A 12 V, 0.5 A push switch uses a facing pair of these springy conductors, 2.8 mm apart, which a round bridge of 4 mm diameter forces open. From the stop face of the phenolic block that is moulded round them, the block reaches 12.5 mm towards the bridge; the bridge's full diameter gets to 24.5 mm when the switch is locked on, and to 23.5 mm when it is pressed right in. Contact force must be at least 1 N, everything ahead of the block stays inside a spring of 7.6 mm bore, a 0.5 mm² wire is soldered on within 10 mm behind the stop face, and 20,000 are needed a year.

Each conductor is a cantilever that must be pushed aside by 0.6 mm many times and still press. Phosphor bronze springs, conducts and solders. A plain flat strip, 30.5 × 2.5 × 0.4 mm, is enough, blanked and silver plated.

The free length is 12 mm. With E = 110 GPa the rate is 110,000 × 2.5 × 0.4³ / (4 × 12³) = 2.5 N/mm, so the locked switch has 1.5 N on each strip. Pressed right in, the bridge bears 11 mm from the root and the bending stress is 3 × 110,000 × 0.4 × 0.6 / (2 × 11²) = 330 MPa, which suits hard strip.

Three 1 mm holes lie on the centre line. Two are inside the block, where the moulding fills them and keys the strip. The third is 4.5 mm behind the stop face and takes the wire. The corners are rounded.

CAD program (CadQuery, mm):

```python
"""Contact. Two holes key it in the block, and the third takes the wire.
y = 0 is the free end, towards the bridge; the block's stop face lies at y = 24.5."""

import cadquery as cq

CONTACT_T = 0.4
CONTACT_W = 2.5
CONTACT_L = 30.5
CONTACT_HOLE, CONTACT_HOLES = 1, (18, 22, 29)

result = (
    cq.Workplane("XY")
    .box(CONTACT_W, CONTACT_L, CONTACT_T, centered=(True, False, False))
    .edges("|Z")
    .fillet(0.6)
    .cut(
        cq.Workplane("XY")
        .pushPoints([(0, y) for y in CONTACT_HOLES])
        .circle(CONTACT_HOLE / 2)
        .extrude(CONTACT_T)
    )
)
```
